- Hand lever of a quick clamp that locks a folding hinge on a small survey boat. It swings 90°.
- Datum: its pivot axis. It turns on a steel barrel, 10 mm in diameter and 20 long. A 6 mm stud leaves the barrel's middle at right angles.
- It presses on a nylon washer of 18 mm round the stud. Shut, the washer's face is 9.3 mm from the pivot axis; open, the lever must give 0.7 mm of slack.
- The stud's pull, about 1 kN, must keep it shut. The stud is the only thing it can stop against, at both ends of the swing.
- Shut, it lies along a bar. The washer's bracket ends 13.5 mm from the stud; beyond that the bar's face is 20 mm below the axis.
- Finger force: 60 N at the end.
- Salt water and sun. 2,400 a year.

The lever has to clamp, stay shut and stop itself, so I put all three into one moulding. At 2,400 a year a tool pays. Glass-filled nylon takes the cam pressure and does not rust.

The cam has a radius of 8.5, with its centre 0.8 off the pivot toward the washer and 0.1 to the side. That gives the 0.7 throw. It also puts dead centre 7° before the stop, so the stud's pull holds the lever shut.

A slot 6.5 wide lets the stud through. Its two end faces, 90° apart, are the stops. A slide in the mould forms it, and two drafted pins form the barrel's hole.

The blade is 20 wide and reaches 63 from the pivot. Near the cam it is 4.8 thick, so 60 N x 54 mm over 77 mm³ gives about 42 MPa. Its inner face runs into the cam with a radius of 2, since that corner is in tension when the lever is pulled open. A sharp corner there, moulded with a radius of about 0.2, raises the stress some 2.6 times, to about 110 MPa, and wet glass-filled nylon breaks at about that; the radius of 2 brings the peak down to about 50 MPa. The blade curves toward the bar, where the bracket has ended, so that little stands out to catch.

The part in CadQuery (millimetres):

```python
"""Cam lever."""

import math
import cadquery as cq

LEAST_DRAFT = 0.6
CAM_R = 8.5
CAM_LIFT = 0.8
LEVER_L = 63
LEVER_W = 20
CAM_PAST = 0.1  # shut, the cam's centre has passed the stud's line, so the stud's pull holds the lever on its stop
BARREL_D = 10


def waisted(d, half):
    """A hole left by two drafted core pins that meet in the middle."""
    return (
        cq.Workplane("XY", origin=(0, 0, -half))
        .circle(d / 2 + half * slope(LEAST_DRAFT))
        .extrude(half, taper=LEAST_DRAFT)
        .mirror("XY", union=True)
    )


def slope(angle):
    return math.tan(math.radians(angle))


def lever_slot():
    """Room for the stud through the lever's swing; its ends are the stops."""
    r = 3.05
    near, far = r + 0.2, r + 0.2 + 43 * slope(LEAST_DRAFT)
    return (
        cq.Workplane("XZ")
        .workplane(offset=-r)
        .polyline([(r, -near), (r, near), (-40, far), (-40, -far)])
        .close()
        .extrude(40 + r)
    )


def make_cam_lever():
    """Swings about z; shut, the cam's high side faces -x, just past centre, and the blade lies along +y."""
    side = (
        cq.Sketch()
        .arc((6.6, 1), (3.5, 32), (-9.6, LEVER_L + 1))
        .segment((-12.4, LEVER_L - 0.6))
        .arc((-0.6, 31), (1.6, 1))
        .close()
        .assemble()
        .push([(-CAM_LIFT, -CAM_PAST)])
        .circle(CAM_R)
        .reset()
        .clean()
        .vertices(cq.selectors.NearestToPointSelector((1.8, 8, 0)))
        .fillet(2)  # the blade's root, in tension when the lever is pulled open
        .reset()
    )
    ends = cq.Workplane("XY").box(40, 2 * LEVER_L, LEVER_W + 0.4).edges("|X").fillet(LEVER_W / 2 - 1)
    return (
        cq.Workplane("XY")
        .placeSketch(side)
        .extrude(LEVER_W / 2, taper=0.6)
        .mirror("XY", union=True)
        .intersect(ends)
        .cut(waisted(BARREL_D + 0.1, LEVER_W / 2))
        .cut(lever_slot())
    )


result = make_cam_lever()
```
